Between the motor and the greased strain wave gear of a robot's wrist joint, one part must hold the motor's front bearing, keep the grease out of the motor and centre the gear. Zero is the gear's rear face, 70 mm across, with a recess 55 mm wide and 1.9 mm deep; a 57 × 1 mm O-ring in that face needs a flat to press on. Ahead, the gear's thin cup has a 35 mm bore and flexes as it runs, and a turning hub begins at 6 mm. The motor housing's face lies 2.5 mm behind zero and has a 45 mm bore; the stator starts at 6 mm. The 17 mm shaft runs in a 17 × 23 × 4 mm bearing, its rear face 4.5 mm behind zero, pushed by a wave spring 0.8 mm high, with a 17 × 23 × 3 mm seal ahead. Twelve M3 screws pass on a 64 mm circle: eight evenly spaced, four midway between. 300 a year.

Everything here is round and has to be concentric, so the plate is turned from 6061-T6.

The disc is 70 mm across and 2.5 mm thick, clamped between gear and motor housing. A pilot of 44.96 mm enters the housing by 2 mm, and one of 54.96 mm enters the gear's recess by 1.2 mm. Together they put gear and motor on one axis. The flat between the gear pilot and the screw holes takes the O-ring.

The bearing's seat is 23.02 mm, so the outer ring can slide under the spring's push. It is 4.8 mm deep, for 4 mm of bearing and 0.8 mm of spring. A 1.2 mm lip backs the spring and separates it from the seal, which is pressed in from the gear's side.

There is no room for the seal within the disc, so a boss carries it into the gear's cup. At 33.6 mm across it leaves 0.7 mm a side for the flexing cup, and it ends 1.5 mm before the hub. Twelve 3.4 mm holes pass the screws.

The part in CadQuery (millimetres):

```python
"""Pitch bearing plate."""

import cadquery as cq

PLATE_T = 2.5
PILOT_L = 2
LIP_T = 2
FIT = 0.04
SLIDE = 0.02
SPRING_ROOM = 0.8

# axis 4: a size 14 unit
bolts = 8
gear_d, gear_pcd, gear_pilot = 70, 64, 55
flex_d = 35
stator_d = 45
front = (17, 23, 4)
seal_w = 3
screw_clear = 3.4  # M3

step = 360 / bolts
bearing_z = -PLATE_T - PILOT_L
seal_z = bearing_z + front[2] + LIP_T


def outline(corners):
    """Corners (r, z) or (r, z, chamfer) of a half section, with the chamfers cut."""
    points = []
    for before, corner, after in zip([corners[-1], *corners], corners, [*corners[1:], corners[0]]):
        here = cq.Vector(*corner[:2])
        cuts = [here + (cq.Vector(*other[:2]) - here).normalized() * corner[2] for other in (before, after)] if len(corner) > 2 else [here]
        points += [(round(p.x, 4), round(p.y, 4)) for p in cuts]
    return points


seat, top, pilot, gear = (front[1] + SLIDE) / 2, seal_z + seal_w, (stator_d - FIT) / 2, (gear_pilot - FIT) / 2
boss, seal, lip = flex_d / 2 - 0.7, front[1] / 2, seal_z - LIP_T + SPRING_ROOM

bearing_plate_section = [
    (seat, bearing_z, 0.3), (pilot, bearing_z, 0.4), (pilot, -PLATE_T),
    (gear_d / 2, -PLATE_T, 0.3), (gear_d / 2, 0, 0.3),
    (gear, 0), (gear, 1.2, 0.3), (boss, 1.2), (boss, top, 0.3),
    (seal, top, 0.3), (seal, seal_z), (seal - 1, seal_z), (seal - 1, lip), (seat, lip),
]

part = (
    cq.Workplane("XZ")
    .polyline(outline(bearing_plate_section))
    .close()
    .revolve(360, (0, 0), (0, 1))
)

# mount screws, and gear screws between them
result = (
    part.copyWorkplane(cq.Workplane("XY"))
    .polarArray(gear_pcd / 2, 0, 360, bolts)
    .hole(screw_clear)
    .polarArray(gear_pcd / 2, step / 2, 360, bolts // 2)
    .hole(screw_clear)
)
```
